An oil tank lies across the top of a forklift's mast. Its pump end is bolted down; this part holds up the rest.

- Tank: 190 mm across, 13 kg with its oil. Its axis is level, 177 mm above the steel plate that the part stands on.
- The plate is 110 mm deep. The tank's axis lies 38 mm from its rear edge and 72 mm from its front edge.
- A 14 mm pressure hose runs along under the tank. It crosses the part 10 mm in front of the tank's axis and 122 to 124 mm below it, slightly askew, and must not rub.
- Assume a jolt of 1 g along the tank, taken by this part alone.
- The tank is lowered in from above.
- Outdoor dust and rain; 20 a year.

An upright plate across the tank's axis, with a hollow in its top, lets the tank be lowered straight in. The hollow has a diameter of 190.2 mm, just over the tank's, so the tank rests on an arc and not on two corners.

The plate is 70 mm wide. With the tank's axis 38 mm from the rear edge, that leaves 3 mm there for a weld. The hose passes through a 30 mm hole, at least 5 mm clear all round, with 10 mm of metal left at its nearer side.

That hole is the weak section. A 1 g jolt is 128 N, 122 mm above it, so 15.6 N m on a section 40 mm wide. At 10 mm thick this gives 23 MPa, which S235 takes easily.

Hollow, hole and outline come from one laser cut, with nothing to bend or machine. The saddle is welded down and coated with the plate below.

The model, in CadQuery:

```python
"""Tank saddle. The pressure hose passes its hole. The origin lies on the tank's axis; x runs to the front, y up."""

import cadquery as cq

HEAD_Z = 1705
HEAD_T = 20
TANK_Z = 1902
TANK_D = 190
SADDLE_T = 10
SADDLE_W = 70
SADDLE_HOLE = (10, -122, 30)

y0, y1 = HEAD_Z + HEAD_T - TANK_Z, -TANK_D / 4

saddle = (
    cq.Workplane("XY")
    .moveTo(0, (y0 + y1) / 2)
    .rect(SADDLE_W, y1 - y0)
    .moveTo(*SADDLE_HOLE[:2])
    .circle(SADDLE_HOLE[2] / 2)
    .extrude(SADDLE_T)
    .cut(cq.Workplane("XY").circle((TANK_D + 0.2) / 2).extrude(SADDLE_T))
)

result = saddle
```
